- Fixed half of a small brushless motor that carries a propeller: it holds the wound stator and the shaft's bearings and stands on a flat arm.
- Datum: centre of its foot, z up, x the way the leads leave.
- Arm: four M2 screws on a 9 mm circle, at 45° to x, reaching 2 mm in.
- Bearings, 4 mm outside and 2 mm wide: lower one at z 0 to 2, upper one at z 8.1 to 10.1. The 1.5 mm shaft runs through both.
- Stator: 5.04 mm bore, z 4.1 to 10.1, with its winding hanging 0.95 mm below it.
- The turning bell, 14.2 mm across, begins at z 3.4.
- Three leads, each 1.1 mm thick, pass down and out along x.
- Loads: 1.8 N upward on the shaft, 12.7 mN m on the stator, up to 45,000 rpm, coil heat.
- 1,200 a year.

Both bearings and the stator must share one axis at 45,000 rpm, so this is a turned piece. Aluminium 6061-T6 is light and leads the coils' heat to the foot.

The tube is 5 mm outside with 4.02 mm seats, which leaves a wall of 0.49 mm and a 0.01 mm film for retaining compound. Between the seats the bore narrows to 3.5 mm. That step spaces the bearings and takes the upward thrust from the lower one.

A 5.8 mm shoulder sets the stator at z 4.1. Bonded over 5π × 6 = 94 mm², it loads the joint with only 12.7 / (2.5 × 94) = 0.05 MPa.

The flange is 14 mm across and 3 mm thick, so it clears the bell by 0.4 mm and gives the screws 2 mm of thread. A 3.4 mm wide slot lets the three leads out side by side. Threads and slot are milled after turning.

CAD program (build123d, mm):

```python
"""Motor base."""

from functools import cache
from build123d import *

M2 = 2
MOTOR_PCD = 9
EDGE_BREAK = 0.3
MOTOR_D = 14.2
FLANGE_H, FLANGE_D, FLANGE_FOOT_D, FLANGE_LAND = 3, 14, 13, 1
TUBE_D, TUBE_SEAT_D, TUBE_STEP_D, LEAD_SLOT_W, LEAD_SLOT_FROM, LEAD_SLOT_R = 5, 5.8, 3.5, 3.4, 3.4, 1.1
STATOR_Z = 4.1
STATOR_H = 6
BOND = 0.02
TUBE_TOP = STATOR_Z + STATOR_H
BEARING_D, BEARING_W = 4, 2  # 681X ZZ, set in retaining compound


def turned(*points):
    """The half section (radius, z) of a turned piece."""
    with BuildSketch(Plane.XZ) as section:
        Polygon(*points, align=None)
    return section.sketch


@cache
def make_motor_base():
    """The leads leave along +x."""
    seat = (BEARING_D + BOND) / 2
    lead_in = EDGE_BREAK / 2
    with BuildPart() as base:
        revolve(turned((seat + lead_in, 0), (FLANGE_FOOT_D / 2, 0), (FLANGE_D / 2, FLANGE_H - FLANGE_LAND), (FLANGE_D / 2, FLANGE_H), (TUBE_SEAT_D / 2, FLANGE_H),
                       (TUBE_SEAT_D / 2, STATOR_Z), (TUBE_D / 2, STATOR_Z), (TUBE_D / 2, TUBE_TOP - lead_in), (TUBE_D / 2 - lead_in, TUBE_TOP),
                       (seat + lead_in, TUBE_TOP), (seat, TUBE_TOP - lead_in), (seat, TUBE_TOP - BEARING_W), (TUBE_STEP_D / 2, TUBE_TOP - BEARING_W),
                       (TUBE_STEP_D / 2, BEARING_W), (seat, BEARING_W), (seat, lead_in)))
        with PolarLocations(MOTOR_PCD / 2, 4, 45):
            Hole(M2 / 2)
        with BuildSketch():
            with Locations((LEAD_SLOT_FROM, 0)):
                RectangleRounded(MOTOR_D / 2, LEAD_SLOT_W, LEAD_SLOT_R, align=(Align.MIN, Align.CENTER))
        extrude(amount=FLANGE_H, mode=Mode.SUBTRACT)
    return base.part


result = make_motor_base()
```
